Cartons of up to 50 kg come onto a roller conveyor at about 0.5 m/s, sometimes a little out of line. A robot then picks them up, so they should all run along the same straight edge. Design that edge.

- It is fixed to the inside of the conveyor's side sheet, which is 3 mm thick and 1,168 mm long. Measure down from the sheet's top edge and along from the end where cartons enter.
- The sheet has three 4.5 mm holes, 22.5 mm down, at 135, 585 and 1,035 mm along. Only M4 screws from outside are possible.
- Two sensors look through the sheet; their 11 mm holes begin 50.5 mm down, and the heads of their screws, on the sheet's inside, 47 mm down. The rollers' tops are 62 mm down.
- Cartons should run 25 mm clear of the sheet.
- Sideways push: up to 500 N.
- 200 a year.

A steel flat bar does all of this with two saw cuts, three threads and rounded edges. The section is 25 x 45 mm: 25 mm sets the cartons' distance from the sheet, and 45 mm ends 2 mm above the sensors' screw heads while giving a tall face to slide on.

The screws hold in the bar itself, without inserts or nuts. Its threads are 10 mm deep, and an M4 x 8 screw through the 3 mm sheet fills more than six turns of them. The bar is also stiff: 500 N halfway between two screws, 450 mm apart, gives 12 MPa.

The entry end is cut to a long mitre, so the running face starts 44 mm in from the sheet's end. A carton that arrives off line meets a 30 degree ramp rather than a square end. The saw leaves a knife edge at the ramp's tip, so the bar's upright edges are rounded by 2 mm, which puts the tip 5 mm inside the sheet's end. The edges round its top and underside are rounded by 1 mm.

The bar is solid because of that ramp. A tube with a 4 mm wall would weigh 4 kg instead of 10, but the mitre would open it: a mouth 37 mm high and 34 mm long, whose far lip is a sharp edge that faces the cartons. A flap or loose tape could catch on it, and a finger could be cut. Nor is 25 x 45 mm with a 4 mm wall a usual stock size of tube, and 234 m a year is too little to have it rolled. Flat bar of 45 x 25 mm in S235 is stocked. Paint is enough for a dry hall.

The part in CadQuery (millimetres):

```python
"""Guide.

z runs along the sheet from the end where cartons enter, x away from the sheet and y up.
The origin is in the middle of the bar's section, 22.5 below the sheet's top edge and 12.5 from its inside.
CONVEYOR_X and GUIDE_SCREW_X are measured along the conveyor from the robot's upright axis.
"""

from math import radians, tan
import cadquery as cq

CONVEYOR_X = (-1890, -722)
GUIDE = (25, 45)  # solid flat bar, so that the mitre leaves no open mouth
GUIDE_THREAD = 10
GUIDE_ROUND = (2, 1)  # on the upright edges, and on those round top and underside
GUIDE_SCREW_X = (-1755, -1305, -855)
GUIDE_MITRE = 60  # its first end leads a carton in
M, PITCH = 4, 0.7  # tapped

GUIDE_L, GUIDE_RAMP = CONVEYOR_X[1] - CONVEYOR_X[0], GUIDE[0] * tan(radians(GUIDE_MITRE))

half = GUIDE[0] / 2
guide_holes = [(0, x - CONVEYOR_X[0]) for x in GUIDE_SCREW_X]

guide = (
    cq.Workplane("XZ")
    .polyline([(-half, 0), (half, GUIDE_RAMP), (half, GUIDE_L), (-half, GUIDE_L)])
    .close()
    .extrude(GUIDE[1] / 2, both=True)
    .edges("|Y")
    .fillet(GUIDE_ROUND[0])
    .faces("<Y or >Y")
    .edges()
    .fillet(GUIDE_ROUND[1])
)

# threads, and the core holes drilled three pitches deeper
guide = (
    guide.copyWorkplane(cq.Workplane("YZ", origin=(-half, 0, 0)))
    .pushPoints(guide_holes)
    .circle(M / 2)
    .cutBlind(GUIDE_THREAD)
    .copyWorkplane(cq.Workplane("YZ", origin=(-half, 0, 0)))
    .pushPoints(guide_holes)
    .circle((M - PITCH) / 2)
    .cutBlind(GUIDE_THREAD + 3 * PITCH)
)

result = guide
```
